- Floor and one wall of an equipment tower on a wafer aligner.
- Datum: chuck axis, table at z 0, tower toward -x.
- Base top at z 27, ending at x -239, M4 threads at x -221 and -197, y ±46.5.
- A motor on its plate is lowered in: keep x -234 to -183, y ±32 open. Beside it a tube comes up at x -205, y 36, and leads at x -206 to -201, y -39 to -33.
- Valve screws M2.5 at x -242.5, y 16 and 42.5. Board carrier screws M3 at x -254, y -30, 0 and 30. Both kinds come up from below.
- Two 3.4 mm leads, with their plugs on, 15.8 and 17.8 mm wide, cross the wall at y -39.8, z 52, in a split grommet for a 12 mm hole in 1.5 mm sheet. Inside, their clamp needs an M3 nut at x -193, z 43, on a face at y -37.25.
- Earth stud, 3 mm, in the wall at y 40, z 88.
- The cover is 106 mm wide inside, with its end wall at x -265, and holds the wall's top between x -183.1 and -181. Its returns lie outside the wall at x -181, from z 131 down to 27.2, and reach in to y ±48. A lid lies at z 133.5.
- 200 a year.

Floor and wall are one L of 1.5 mm 304 sheet, the thickness the grommet wants, cut on the laser and bent. It is 103 mm wide and slips inside the cover.

Motor, tube and leads share one window 83 mm wide, and that cuts through the bend as well. Floor and wall stay joined by a 10 mm strip at each side. That is weak for a free wall, but the cover holds this one at the top. The wall ends at z 133.2, 0.3 mm under the lid, and props it when someone pushes a plug in.

The leads can't be threaded through a 12 mm hole with their plugs on. I open the hole to the wall's edge with a 4.5 mm slot, and they slide in sideways. The clamp's post is 13 mm wide and folds up from the window's edge, so it costs no extra piece.

CAD program (FreeCAD, mm):

```python
"""Tower frame. The tower's floor, and its wall toward the sensor. The wall's top is caught between the cover's lips and returns, and props the lid.
A post, bent up out of the floor's window, carries the clamp of the head leads."""

import math

import FreeCAD as App
import Part
from FreeCAD import Vector

CLEAR = {2: 2.4, 2.5: 2.9, 3: 3.4, 4: 4.5}
PANEL = 1.5
CLINCH_D = 4.2
DECK_Z = 27
LEAD_D = 3.4
LEAD_GRIP = 0.15
FRAME_X, FRAME_Y, FRAME_Z, FRAME_CUT, FRAME_CUT_Z = (-264, -181.2), 51.5, 133.2, (-234.5, 41.5), 30.5
FRAME_SCREWS = [(x, s * 46.5) for x in (-221, -197) for s in (-1, 1)]
BRACKET_SCREWS = [(-254, y) for y in (-30, 0, 30)]
WALL_GROMMET, WALL_GROMMET_D = (-39.8, 52), 12
WALL_SLOT_W = 4.5
CLAMP_X = -193
CLAMP_T = 1
CLAMP_REACH = 9
POST_W = 13
POST_Z = 57
EARTH, STUD_D = (40, 88), 3                    # a flush clinch stud in the frame
VALVE_SCREWS = [(-242.5, 16), (-242.5, 42.5)]
PX = Vector(1, 0, 0)
NX = Vector(-1, 0, 0)
PY = Vector(0, 1, 0)
PZ = Vector(0, 0, 1)


def level(points, z):
    return [Vector(x, y, z) for x, y in points]


def drill(shape, points, way, d, depth):
    """Holes from points along way."""
    return shape.cut([Part.makeCylinder(d / 2, depth, p, way) for p in points])


def line(start, end):
    return Part.LineSegment(start, end).toShape()


def arc(centre, start, end):
    """The shorter arc from start to end."""
    way = (start - centre) + (end - centre)
    middle = centre + way.normalize() * (start - centre).Length
    return Part.Arc(start, middle, end).toShape()


def folded(start, bend, end, t):
    """The section of sheet t thick whose outer face runs from start over bend to end, bent at an inside radius of t."""
    u = (bend - start).normalize()
    v = (end - bend).normalize()
    centre = bend + (v - u) * (2 * t)
    outer = [centre - v * (2 * t), centre + u * (2 * t)]
    inner = [centre + u * t, centre - v * t]
    return Part.Face(Part.Wire([
        line(start, outer[0]),
        arc(centre, *outer),
        line(outer[1], end),
        line(end, end - u * t),
        line(end - u * t, inner[0]),
        arc(centre, *inner),
        line(inner[1], start + v * t),
        line(start + v * t, start),
    ]))


GRIPPED_R = LEAD_D / 2 - LEAD_GRIP
POST_X, POST_Y = (CLAMP_X - POST_W / 2, CLAMP_X + POST_W / 2), WALL_GROMMET[0] + GRIPPED_R + CLAMP_T
CLAMP_SCREW = (CLAMP_X, WALL_GROMMET[1] - CLAMP_REACH)


def wall_keyhole(x):
    """The grommet's hole and its slot to the wall's front edge, in y and z. The cover's return shuts the slot."""
    y, z = WALL_GROMMET
    r, w, round_r = WALL_GROMMET_D / 2, WALL_SLOT_W / 2, 1
    front = -FRAME_Y
    rise = w + round_r                         # from the slot's middle to the centres of its rounded corners
    run = math.sqrt((r + round_r) ** 2 - rise ** 2)
    k = r / (r + round_r)

    def corners(s):
        """The outline's corners on one side of the slot, from the front to the hole."""
        return [
            Vector(x, front - 3, z + s * r),
            Vector(x, front, z + s * r),
            Vector(x, front, z + s * rise),
            Vector(x, front + round_r, z + s * w),
            Vector(x, y - run, z + s * w),
            Vector(x, y - run * k, z + s * rise * k),
        ]

    low, high = corners(-1), corners(1)
    return Part.Face(Part.Wire([
        line(low[0], low[1]),
        line(low[1], low[2]),
        arc(Vector(x, front + round_r, z - rise), low[2], low[3]),
        line(low[3], low[4]),
        arc(Vector(x, y - run, z - rise), low[4], low[5]),
        Part.Arc(low[5], Vector(x, y + r, z), high[5]).toShape(),
        arc(Vector(x, y - run, z + rise), high[5], high[4]),
        line(high[4], high[3]),
        arc(Vector(x, front + round_r, z + rise), high[3], high[2]),
        line(high[2], high[1]),
        line(high[1], high[0]),
        line(high[0], low[0]),
    ]))


x0, x1 = FRAME_X
section = folded(Vector(x0, -FRAME_Y, DECK_Z), Vector(x1, -FRAME_Y, DECK_Z), Vector(x1, -FRAME_Y, FRAME_Z), PANEL)
frame = section.extrude(PY * (2 * FRAME_Y))
frame = frame.cut(Part.makeBox(x1 + 1 - FRAME_CUT[0], 2 * FRAME_CUT[1], FRAME_CUT_Z - DECK_Z,
                               Vector(FRAME_CUT[0], -FRAME_CUT[1], DECK_Z)))
frame = drill(frame, level(FRAME_SCREWS, DECK_Z), PZ, CLEAR[4], PANEL)
frame = drill(frame, level(VALVE_SCREWS, DECK_Z), PZ, CLEAR[2.5], PANEL)
frame = drill(frame, level(BRACKET_SCREWS, DECK_Z), PZ, CLEAR[3], PANEL)

section = folded(Vector(POST_X[0], -FRAME_CUT[1], DECK_Z), Vector(POST_X[0], POST_Y + PANEL, DECK_Z),
                 Vector(POST_X[0], POST_Y + PANEL, POST_Z), PANEL)
frame = frame.fuse(section.extrude(PX * POST_W)).removeSplitter()
frame = drill(frame, [Vector(CLAMP_SCREW[0], POST_Y, CLAMP_SCREW[1])], PY, CLINCH_D, PANEL)
frame = frame.cut(wall_keyhole(x1 - PANEL).extrude(PX * PANEL))
frame = drill(frame, [Vector(x1, *EARTH)], NX, STUD_D, PANEL)

result = frame.removeSplitter()
Part.show(result)
```
